- Job: the bass half of a guitar's soundboard. It turns the bridge's movement into sound and carries string compression.
- Datum: body's middle line; y from the tail.
- Edge: meets the binding along a line starting 30 mm out at y = 2.5. Arcs as radius/turn: 357.5/11°, 127.5/42°, 137.5/74°; straight 54; hollow 67.5/55°; straight 32; 79.5/94°, 177.5/14°, ending at y = 465.
- Sides and braces are shaped for an outer face that rises 2° to y = 150, then falls 3°, with a 3,600 mm radius across.
- Neck dovetail: reaches 18.5 mm in from y = 467.5, 31.2 mm wide over both halves.
- Rosette: 0.8 mm inlay centred at y = 295, inner edge an ellipse 63 x 79 mm, outer edge and barbs through the points listed in the program.
- Air opening inside it: about 3,000 mm² over both halves.
- Loads: 63 N down from the bridge foot at y = 165; 300 N of compression, entering over 30 mm at the tail.
- Forms bend one way only.
- 1,000 a year.

Low weight and stiffness along the strings point to spruce, with its grain along y. At 2.5 mm thick, the compression at the tail is 300 / (30 x 2.5) = 4 MPa, which is low for spruce.

The forms bend one way, so the board is bent hot at y = 150, over a 150 mm radius, and the arch across is routed afterwards. Over this half the arch rises only 1.4 mm from its chord, so a 5 mm board laid at a slant holds it.

The soundhole is an ellipse 54 mm wide and 70 mm long, 2,970 mm² over both halves. The rosette's recess is 0.8 mm deep with 0.3 mm of room round the inlay. It leaves 1.7 mm of wood below and a land of about 4 mm beside the hole.

The notch at the neck clears the dovetail by 1 mm at its end and sides, so the top never stops the joint from seating. Its corners have a 3 mm radius for the router, which still leaves 0.2 mm at the dovetail's own corners.

The part in CadQuery (millimetres):

```python
"""Top bass half."""

from math import atan2, copysign, cos, degrees, radians, sin, tan
import cadquery as cq

FAR = 600  # reach of trimming shapes
TAIL_FLAT = 60
BOUT = [(0, 360, 11), (0, 130, 42), (0, 140, 74), (54, 65, -55)]
RUNS = BOUT + [(32, 82, 94), (0, 180, 14)]  # straight, radius, turn
TAIL_DEPTH = 102
TOP_T = 2.5
SIDE_T = 2.5
CREASE_Y, CREASE_R, TAIL_SLOPE, NECK_SLOPE = 150, 150, 2, 3  # the top is bent behind the bridge
TOP_R = 3600
HOLE_Y, HOLE_W, HOLE_L = 295, 54, 70
ROSETTE_GAP, ROSETTE_T = 4.5, 0.8
ROSETTE = [(0, 46), (29, 32), (39.5, -4), (31, -36), (14, -54), (0, -65.5)]  # half the outer edge, about the soundhole
BARB, BARB_W = [(20.5, -49), (12, -56)], 3
CUT_PLAY = 0.3
TENON_W = 26
TENON_L = 18
TENON_FLARE = 8
TENON_ROOM = 0.5
NOTCH_ROOM, NOTCH_R = 1, 3  # side and top keep clear of it


def right_of(angle):
    """The direction square to a heading, on its right."""
    return cq.Vector(sin(radians(angle)), -cos(radians(angle)))


def rim(inset=0):
    """The bass outline, from the middle of the tail to the neck block, drawn in by inset."""
    at, way = cq.Vector(-TAIL_FLAT / 2, inset), 180
    line = cq.Workplane("XY").moveTo(0, inset).lineTo(at.x, at.y)
    for straight, radius, turn in RUNS:
        if straight:
            at = at + cq.Vector(cos(radians(way)), sin(radians(way))) * straight
            line = line.lineTo(at.x, at.y)
        r = copysign(radius, turn) - inset  # negative where the outline bends outwards
        centre = at + right_of(way) * r
        middle = centre - right_of(way - turn / 2) * r
        way -= turn
        at = centre - right_of(way) * r
        line = line.threePointArc(middle, at)
    return line


def slope(angle):
    return tan(radians(angle))


def on_top(y, depth=0):
    """A place on the top's outer face, or so deep under it."""
    angle = TAIL_SLOPE if y < CREASE_Y else -NECK_SLOPE
    place = cq.Location((0, y, APEX + (y - CREASE_Y) * slope(angle)), (1, 0, 0), angle)
    return place * cq.Location((0, 0, -depth))


BODY_L = rim().val().endPoint().y
APEX = TAIL_DEPTH + CREASE_Y * slope(TAIL_SLOPE)
MORTISE_L = TENON_L + TENON_ROOM
MORTISE_W = TENON_W + 2 * MORTISE_L * slope(TENON_FLARE)
SOUNDHOLE = cq.Plane(on_top(HOLE_Y))


def under_top(depth):
    """All that lies deeper than this under the top's outer face."""
    middle = (TAIL_SLOPE - NECK_SLOPE) / 2
    centre = cq.Vector(CREASE_Y, APEX) + right_of(middle) * (CREASE_R / cos(radians(TAIL_SLOPE + NECK_SLOPE) / 2))
    start, mid, end = (centre - right_of(a) * (CREASE_R - depth) for a in (TAIL_SLOPE, middle, -NECK_SLOPE))
    tail, neck = (on_top(y, depth).toTuple()[0][1:] for y in (-20, FAR))
    arch = degrees(FAR / TOP_R)
    return (
        cq.Workplane("YZ")
        .moveTo(*tail)
        .lineTo(start.x, start.y)
        .threePointArc(mid, end)
        .lineTo(*neck)
        .lineTo(FAR, -20)
        .lineTo(-20, -20)
        .close()
        .revolve(arch, (0, APEX - TOP_R, 0), (1, APEX - TOP_R, 0))
        .rotate((0, 0, APEX - TOP_R), (0, 1, APEX - TOP_R), -arch / 2)
    )


# notch for the dovetail
notch = (
    cq.Workplane("XY", origin=(0, BODY_L, 0))
    .rect(MORTISE_W + 2 * NOTCH_ROOM, 2 * (MORTISE_L + NOTCH_ROOM))
    .extrude(2 * TAIL_DEPTH)
    .edges("|Z")
    .fillet(NOTCH_R)
)

soundhole = cq.Workplane(SOUNDHOLE).ellipse(HOLE_W / 2, HOLE_L / 2).extrude(2 * TOP_T, both=True)

# recess for the rosette
edge = [cq.Vector(p) + cq.Vector(p).normalized() * CUT_PLAY for p in ROSETTE]
(x0, y0), (x1, y1) = BARB
barb_w = BARB_W + 2 * CUT_PLAY
barb = (
    cq.Workplane(SOUNDHOLE)
    .center((x0 + x1) / 2, (y0 + y1) / 2)
    .slot2D(((x1 - x0) ** 2 + (y1 - y0) ** 2) ** 0.5 + barb_w, barb_w, degrees(atan2(y1 - y0, x1 - x0)))
    .extrude(TOP_T, both=True)
)
inside = (
    cq.Workplane(SOUNDHOLE)
    .ellipse(HOLE_W / 2 + ROSETTE_GAP - CUT_PLAY, HOLE_L / 2 + ROSETTE_GAP - CUT_PLAY)
    .extrude(2 * TOP_T, both=True)
)
recess = (
    cq.Workplane(SOUNDHOLE)
    .spline(edge, tangents=[(1, 0), (-1, -1)])
    .close()
    .extrude(TOP_T, both=True)
    .union(barb)
    .mirror("YZ", union=True)
    .cut(inside)
    .cut(under_top(ROSETTE_T))
)

result = (
    rim(SIDE_T)
    .lineTo(0, BODY_L - SIDE_T)
    .close()
    .extrude(2 * TAIL_DEPTH)
    .cut(notch)
    .intersect(under_top(0))
    .cut(under_top(TOP_T))
    .cut(soundhole)
    .cut(recess)
)
```
